A control cabinet, 400 mm wide, needs its front end closed. Operators stand against it, and its cooling air enters here. Datum: robot axis on the floor, x toward the operator.

- Joins the cabinet's side walls (1.5 mm steel, outsides at y = ±200) at x = 828, without a visible seam.
- Foremost face at x = 890; bottom on a deck at z = 110.
- Its top must follow the console plane, which falls 30° from x = 528, z = 1,047.
- No sharp upright corners at hip height.
- Air for 300 W of heat, warming by 15 K at most. The fans that draw it out sit at z = 930. A filter mat can be stuck on inside.
- IP32 together with the mat.
- 200 a year.

Hips and hands meet this sheet, so its two upright corners have a 50 mm radius. The curve begins at x = 840, which leaves 12 mm of flat on each side for the weld, and a flat seam is easy to grind flush. The sheet is 1.5 mm DC01, like the walls that it joins. Its top is cut to the 30° slope and ends about 838 mm above the floor at the front.

Air should enter low and leave high, so the inlet is centred at z = 215. It has 72 slots of 38 × 4 mm, 109 cm² in all. The heat needs 300 / (1.2 × 1,005 × 15) = 0.017 m³/s, which passes at about 1.5 m/s.

A 4 mm slot alone would let a 2.5 mm wire through, so IP32 depends on the mat behind. Slots and outline are laser-cut before bending.

The model, in build123d:

```python
"""Cabinet front."""

import math
from build123d import *

BASE_X1 = 890
BASE_H = 110
HOUSING_W = 400
HOUSING_TOP = 1047
SHEET_T = 1.5
FRONT_R = 50
FRONT_JOINT_X = 828  # the rounded front is a sheet of its own, welded on and ground flush
CONSOLE_X = 528
CONSOLE_SLOPE = 30
GRILLE_Z, GRILLE_SLOT, GRILLE_PITCH, GRILLE_COUNT = 215, (38, 4), (42, 9), (4, 18)


def top(z):
    return Plane.XY.offset(z)


def wall_x(x, way=1):
    return Plane((x, 0, 0), x_dir=(0, way, 0), z_dir=(way, 0, 0))


def side_line(points, shift):
    """The edges of a side line, moved to its left by shift, and how far along it its sharp bends lie."""
    corners = [Vector(x, y) for x, y, _ in points]
    ways = [(b - a).normalized() for a, b in zip(corners, corners[1:])]
    edges, bends, last = [], [], None
    for k, (corner, (_, _, radius)) in enumerate(zip(corners, points)):
        a, b = ways[max(k - 1, 0)], ways[min(k, len(ways) - 1)]
        angle, middle = math.atan2(a.cross(b).Z, a.dot(b)), (a + b).normalized()
        corner += Vector(-middle.Y, middle.X) * shift / math.cos(angle / 2)
        run = (radius - math.copysign(1, angle) * shift) * abs(math.tan(angle / 2)) if radius else 0
        if last is not None:
            edges.append(Edge.make_line(last, corner - a * run))
        if radius:
            edges.append(Edge.make_tangent_arc(corner - a * run, a, corner + b * run))
            bends += [sum(e.length for e in edges) - edges[-1].length / 2] * (abs(angle) > 1)
        last = corner + b * run
    return edges, bends


SLOPE = Plane(Pos(CONSOLE_X, 0, HOUSING_TOP) * Rot(0, CONSOLE_SLOPE, 0))
SIDE_Y = HOUSING_W / 2


def sheet_under_slope(line, plane, length):
    """A bent sheet that is trimmed square along the console's slope."""
    faces = [Face.extrude(plane * edge, plane.z_dir * length) for edge in side_line(line, 0)[0]]
    outside = Shell([f for face in faces for f in (face.split(SLOPE, Keep.BOTTOM) or face).faces()])
    middle = outside.bounding_box().center()
    face = max(outside.faces(), key=lambda f: f.area)
    add(Solid.thicken(outside, math.copysign(SHEET_T, face.normal_at().dot(middle - face.center()))))


line = [(FRONT_JOINT_X, -SIDE_Y, 0), (BASE_X1, -SIDE_Y, FRONT_R), (BASE_X1, SIDE_Y, FRONT_R), (FRONT_JOINT_X, SIDE_Y, 0)]
with BuildPart() as front:
    sheet_under_slope(line, top(BASE_H), HOUSING_TOP)
    with BuildSketch(wall_x(BASE_X1)):
        with Locations((0, GRILLE_Z)), GridLocations(*GRILLE_PITCH, *GRILLE_COUNT):
            Rectangle(*GRILLE_SLOT)
    extrude(amount=-SHEET_T, mode=Mode.SUBTRACT)

result = front.part
```
